A robot's gripper closes when a push rod pulls back a toothed rack, and the rack also has to roll endlessly about the rod, at about 31 rpm. This part closes the rack's tail and passes the force between them. The tail is a round barrel, 16.9 mm across, with 8.6 mm of depth for this part and a 4 mm needle thrust bearing (13.9 mm across) that goes in ahead of it. The rod's 4 mm neck passes through both to a nut beyond the bearing. Behind, the rod's 5.5 mm square shank ends 0.2 mm away and pushes on this part to open the gripper. The pull reaches 1.1 kN. It must be removable with the rod in place. Greased; 40 a year.

The bearing has to pass through the thread that holds the cap. M15 x 1 has a 14 mm core, which lets the 13.9 mm bearing through, and still leaves almost 1 mm of barrel outside the thread.

A thickness of 4 mm fits the depth with 0.6 mm spare. Over that length 1.1 kN shears the thread with only about 12 MPa.

The rod's steel shoulder rubs on the rear face whenever the gripper opens while rolling, so I turn the cap from phosphor bronze. The 4.2 mm bore clears the neck.

Two 2 mm holes on a 5.3 mm radius take a pin spanner. They lie between the shank's corners, at 3.9 mm, and the thread's core, at 7 mm, so the cap can be turned with the rod in place.

The cap meets no shoulder, and in a dry thread the rod's rubbing could work it loose until the gripper lets go. So I have it set flush with the barrel's end, which leaves the 0.6 mm free ahead of the bearing, and secured with a low-strength thread locker. Even if the rod pushed with the full 1.1 kN, at a friction of 0.15 and out at the shank's corners, it would turn the cap with only 0.64 N m. The locker, at about 3 MPa over the thread's 188 mm², holds about 4 N m, which the pin spanner can still break with 400 N on each hardened pin. Both threads are degreased, and the greased bearing's rim is wiped dry before it passes through. The locker goes on the cap's thread, and sparingly, so that none reaches the bearing.

The model, in build123d:

```python
"""Swivel cap. Screwed into the rack's barrel with a pin spanner, flush with its end, and held by low-strength thread locker.
z points forward, toward the bearing, and is measured from the elbow's axis: the cap's rear face lies at z = 264."""

import math
from collections import namedtuple
from build123d import *

LEAD_IN = 0.4
ROD_NECK = 4
RACK_TAIL = 264
SWIVEL_THREAD = 15
SWIVEL_CAP_T = 4
SWIVEL_PIN_R = 5.3
Hole = namedtuple("Hole", "place kind d depth")
HOLE_TABLE = []  # every hole that has been drawn, as the shop's hole table
DOWN = (Align.CENTER, Align.CENTER, Align.MAX)
FLIP = Rot(180, 0, 0)


def polar(r, angle, centre=(0, 0)):
    return (centre[0] + r * math.cos(math.radians(angle)), centre[1] + r * math.sin(math.radians(angle)))


def heading(a, b):
    return math.degrees(math.atan2(b[1] - a[1], b[0] - a[0]))


def ring_of(r, count, start=0, centre=(0, 0)):
    return [polar(r, start + 360 * k / count, centre) for k in range(count)]


def underneath(points, z=0):
    return [Pos(x, y, z) * FLIP for x, y in points]


def joined(runs):
    """A face from points and three-point arcs, joined by straight lines."""
    edges = []
    for run, following in zip(runs, runs[1:] + runs[:1]):
        if len(run) == 3:
            edges.append(Edge.make_three_point_arc(*run))
        if math.dist(run[-1], following[0]) > 1e-6:
            edges.append(Edge.make_line(run[-1], following[0]))
    face = Face(Wire(edges))
    return face if face.normal_at().Z > 0 else -face


def outline(corners):
    """A polygon of corners (x, y) or (x, y, fillet radius)."""
    runs = []
    for before, corner, after in zip(corners[-1:] + corners[:-1], corners, corners[1:] + corners[:1]):
        r = corner[2] if len(corner) > 2 else 0
        into, turn = heading(before, corner), (heading(corner, after) - heading(before, corner) + 180) % 360 - 180
        start, side = polar(-r * math.tan(math.radians(abs(turn) / 2)), into, corner), math.copysign(90, turn)
        centre = polar(r, into + side, start)
        runs.append([polar(r, into - side + turn * k / 2, centre) for k in range(3)] if r else [corner[:2]])
    return joined(runs)


def stepped(steps, bore=()):
    """The half section of a turned piece: steps and bore are (diameter, from, to); each proud corner is chamfered, and a gap between steps is a taper."""
    def side(rows, way):
        points = []
        for k, (d, start, end) in enumerate(rows):
            drops = [way * (d - rows[n][0]) / 2 if 0 <= n < len(rows) else 1 for n in (k - 1, k + 1)]
            a, b = (min(LEAD_IN, drop / 2) if drop > 0.2 and d else 0 for drop in drops)
            points += [(d / 2 - way * a, start), (d / 2, start + a)] if a else [(d / 2, start)]
            points += [(d / 2, end - b), (d / 2 - way * b, end)] if b else [(d / 2, end)]
        return points

    return side(steps, 1) + side(bore or [(0, steps[0][1], steps[-1][2])], -1)[::-1]


def turn(section):
    revolve(Plane.XZ * outline(section), Axis.Z)


def bore(places, d, depth):
    with Locations(*places):
        Cylinder(d / 2, depth, align=DOWN, mode=Mode.SUBTRACT)


def listed(places, kind, d, depth):
    HOLE_TABLE.extend(Hole(place, kind, d, depth) for place in places)
    bore(places, d, depth)


def drilled(places, d, depth):
    listed(places, "drilled", d, depth)


SWIVEL_Z = RACK_TAIL + SWIVEL_CAP_T
SWIVEL_CAP = stepped([(SWIVEL_THREAD, RACK_TAIL, SWIVEL_Z)], [(ROD_NECK + 0.2, RACK_TAIL, SWIVEL_Z)])

with BuildPart() as cap:
    turn(SWIVEL_CAP)
    drilled(underneath(ring_of(SWIVEL_PIN_R, 2), RACK_TAIL), 2, SWIVEL_CAP_T)

result = cap.part
```
